Close the rear of a light-tight imaging chamber, 600 times a year, with a panel that also carries equipment on its back. With y to the left of the chamber's centre and z up from the bench, it fits between side walls 331 mm apart, which run 14 mm past its front face, on a steel floor at z 9.5 and under a foam-sealed roof joint at z 348.5, while table slides come within 1 mm of its front. It takes a 0.66 kg power supply (M4 screws at y -42 and 108, z 75 and 125), two snap-in cable sockets with bodies 14.8 mm high and 6.8 mm wide at y ±150, z 85, M4 earth studs at (-96, 125), (-122, 72), (85, 190) and (-128, 135), and, across its front from z 161 to 186, a stop that passes on a hand's push of 30 N.

With slides only 1 mm in front, there is no room for flanges low down on that side, so all four turn backward. The side flanges lie flat on the chamber's walls and the lower one on the floor, where spot welds can join them. The upper one gives the roof's foam a seat.

I use 1.5 mm DC01 steel, laser cut and bent, which at 600 a year needs no tool of its own. It welds to its steel neighbours, and a black powder coat keeps reflections down.

A 30 N push on the stop lands near the middle of the sheet. Taken as a plate held only at its edges, it gives by 0.0116 x 30 x 331²/64,900 = about 0.6 mm, which does no harm.

The flanges stop short of each other at the corners, so that the bends don't collide. These small gaps need sealant against light. Holes for the supply, sockets and earth studs are cut with the outline.

CAD program (FreeCAD, mm):

```python
"""Back wall."""

import FreeCAD as App
import Part
from FreeCAD import Vector

BACK = Vector(1, 0, 0)
UP = Vector(0, 0, 1)
SIDES = (-1, 1)
M4 = 4
M4_CLEAR = 4.5
T = 1.5
FLOOR = 8
ROOF = 350
CHAMBER_Y = 165.5
CHAMBER_X = 256
DECK_GAP = 1.5
EAVES = ROOF - DECK_GAP
WALL_END = CHAMBER_X + 14
SUPPLY_Y = 33
SUPPLY_Z = 100
OUTLET_Y = 150
OUTLET_Z = 85

# places on the wall as (y, z)
OUTLETS = [(s * OUTLET_Y, OUTLET_Z) for s in SIDES]
WALL_EARTHS = [(-96, 125), (-122, 72), (85, 190), (-128, 135)]
SUPPLY_HOLES = [(SUPPLY_Y + i * 150 / 2, SUPPLY_Z + j * 50 / 2) for i in SIDES for j in SIDES]


def rounded(low, high, along, radius):
    """A box between two corners, with its two edges along a direction at the low x rounded."""
    size = high - low
    box = Part.makeBox(size.x, size.y, size.z, low)
    edges = [e for e in box.Edges
             if abs(e.CenterOfMass.x - low.x) < 1e-6
             and e.tangentAt(e.FirstParameter).cross(along).Length < 1e-6]
    return box.makeFillet(radius, edges)


def bent(low, high, along, t=T):
    """Sheet bent to a channel open towards +x, at an inner radius of one thickness."""
    across = (Vector(0, 1, 1) - along) * t
    outer = rounded(low, high, along, 2 * t)
    inner = rounded(low + across + BACK * t, high - across, along, t)
    return outer.cut(inner)


def bores(places, d):
    """Holes through the wall."""
    return [Part.makeCylinder(d / 2, 3 * T, Vector(CHAMBER_X - T, y, z), BACK) for y, z in places]


def make_back_wall():
    side, low, high = CHAMBER_Y - T / 2, FLOOR + 1.5 * T, EAVES - T / 2
    sides = bent(Vector(CHAMBER_X, -CHAMBER_Y, low + 3), Vector(WALL_END, CHAMBER_Y, high - 3), UP)
    ends = bent(Vector(CHAMBER_X, 3 - side, low - T / 2), Vector(WALL_END, side - 3, EAVES), Vector(0, 1, 0))
    wall = sides.fuse(ends).removeSplitter()
    holes = bores(WALL_EARTHS, M4) + bores(SUPPLY_HOLES, M4_CLEAR)
    for y, z in OUTLETS:
        holes.append(Part.makeBox(3 * T, 7, 15, Vector(CHAMBER_X - T, y - 7 / 2, z - 15 / 2)))
    return wall.cut(holes)


result = make_back_wall()
Part.show(result)
```
